Two steel side plates of a suspension arm have to become one rigid fork that swings on a fixed 20 mm journal. Your part joins them and houses the bearings.

Datum is the middle of the fork. The plates are 6 mm thick, have 28 mm reamed holes, and their inner faces stand at ±31 mm. Thrust washers face the arm at ±37.35 mm. The journal takes two plain bushes, 23 mm outside and 20 mm long, one near each end. Outside each bush an O-ring of 1.8 mm cord needs 2.4 mm of length to keep out mud.

At peak track pull the pivot carries about 3.6 kN across its axis. It swings up to 18°. Quantity: 1,200 a year, six per robot.

The shape follows from one bar turned in steps. The middle is 33 mm across and 62 mm long, and its shoulders set the distance between the plates. Each end is turned to 28.05 mm, a press fit in the plates' 28 mm holes, so the joint needs no welding that would pull the bore out of line.

The ends reach ±37.2 mm. They stand 0.2 mm proud of the plates, so the sleeve and not the plates runs against the thrust washers, with 0.15 mm of play at each end.

The bore is a plain 23 mm right through, reamed in one pass, which keeps both bushes in line. They are pressed in 2.4 mm deep, and the O-rings sit in front of them. Bush pressure is 3,600 / (2 × 20 × 20) = 4.5 MPa, low for a lined bush.

Free-cutting steel 11SMnPb30 turns fast at this quantity, and zinc protects it.

CAD program (CadQuery, mm):

```python
"""Pivot sleeve."""

import cadquery as cq

FORK_V = 31
FORK_T = 6
PIVOT_D = 20
SLEEVE_D = 28
PIVOT_BUSH = (PIVOT_D, 23, 20)
SLEEVE_V = FORK_V + FORK_T + 0.2
PRESS = 0.05


def sleeve(bore, seat, collar, collar_v, end_v):
    return (
        cq.Workplane("XY")
        .cylinder(2 * end_v, (seat + PRESS) / 2)
        .union(cq.Workplane("XY").cylinder(2 * collar_v, collar / 2))
        .faces(">Z")
        .workplane()
        .hole(bore)
        .faces("<Z or >Z")
        .edges()
        .chamfer(0.5)
    )


def make_pivot_sleeve():
    return sleeve(PIVOT_BUSH[1], SLEEVE_D, 33, FORK_V, SLEEVE_V)


result = make_pivot_sleeve()
```
